Sixty times a year we need the piece that stops a ball nut from turning while it drives a glider's pump. It fixes to the rear of the nut's flange with six M6 cap screws on a 32.5 mm radius, at 45, 90, 135, 225, 270 and 315 degrees, and slides on two 12 mm columns 76 mm from the axis, at 45 and 225 degrees, in bushes 16 mm across and 15 mm long. The torque reaches 35 N m. At the rear stop a 52 mm bearing on the axis begins 6 mm behind the flange, and a fixed plate stands 17 mm behind it. A sensor rod with an M4 end joins at 34 mm, 0 degrees. A 4 x 2 mm magnet, 7 mm behind the flange, must pass close to switches whose faces stand 45 mm out at 315 degrees. It runs dry, inside the hull.

At 35 N m the two columns, 152 mm apart, each take 35 / 0.152 = 230 N. That is light work, so the shape follows the room. I mill it from 6061 plate: a round centre with an arm to each bush.

The body is 16 mm thick, which holds the full length of the bushes and leaves 1 mm to the fixed plate at the stop. The bearing enters the piece there, so the bore is 53 mm. The screw heads must not meet the plate either; a 77 mm recess leaves a web of 8.5 mm under them and sinks them 1.5 mm below the rear face.

The centre's edge lies at 42 mm, so the magnet, glued into a flat-bottomed hole, passes the switches with a gap of about 3 mm. A 20 mm hole in each arm takes out weight and leaves 5 mm to the bush's seat.

The model, in OpenSCAD:

```openscad
// Yoke.

$fn = 192;
eps = 0.01;

function polar(r, angle) = [r * cos(angle), r * sin(angle)];
function circle_of(count, r, first = 0) = [for (k = [0 : count - 1]) polar(r, first + k * 360 / count)];

BOLT_R = 76;
COLUMNS = circle_of(4, BOLT_R, 45);
THRUST_BEARING = [25, 52, 18];
NUT_BOLTS = [for (side = [90, 270], a = [-45, 0, 45]) polar(32.5, side + a)];  // DIN 69051-5 flange for a 32 mm screw
YOKE_T = 16;
STROKE_POT_AT = [34, 0];
YOKE_EDGE = 42;
YOKE_WEB = 8.5;
YOKE_COLUMNS = [COLUMNS[0], COLUMNS[2]];
YOKE_BORE_D = THRUST_BEARING[1] + 1;  // the bore passes over the thrust bearing
YOKE_RECESS_D = 77;  // the recess hides the screws' heads
SWITCH_ANGLE = 315;
YOKE_MAGNET = [4, 2];
YOKE_MAGNET_Z = 7;

module yoke_outline() {
    hull() {
        circle(r = YOKE_EDGE);
        for (p = YOKE_COLUMNS) translate(p) circle(r = 12);
    }
}

// Through holes from z = 0 up to top; sink is the diameter of a 90 degree countersink.
module holes(points, d, top, sink = 0) {
    for (p = points) translate(p) {
        translate([0, 0, -eps]) cylinder(d = d, h = top + 2 * eps);
        if (sink > d)
            translate([0, 0, top - (sink - d) / 2])
                cylinder(r1 = d / 2, r2 = sink / 2 + eps, h = (sink - d) / 2 + eps);
    }
}

module magnet_hole() {
    depth = YOKE_MAGNET[1] + 0.3;
    rotate([0, 0, SWITCH_ANGLE])
        translate([YOKE_EDGE - depth, 0, YOKE_MAGNET_Z])
            rotate([0, 90, 0])
                cylinder(d = YOKE_MAGNET[0] + 0.1, h = depth + eps);
}

difference() {
    linear_extrude(YOKE_T) yoke_outline();
    translate([0, 0, -eps]) cylinder(d = YOKE_BORE_D, h = YOKE_T + 2 * eps);
    translate([0, 0, YOKE_WEB]) cylinder(d = YOKE_RECESS_D, h = YOKE_T - YOKE_WEB + eps);
    holes(NUT_BOLTS, 6.6, YOKE_WEB);
    holes(YOKE_COLUMNS, 16, YOKE_T, sink = 17);
    holes([STROKE_POT_AT], 4, YOKE_WEB);
    holes(circle_of(2, 53, 45), 20, YOKE_T);
    magnet_hole();
}
```
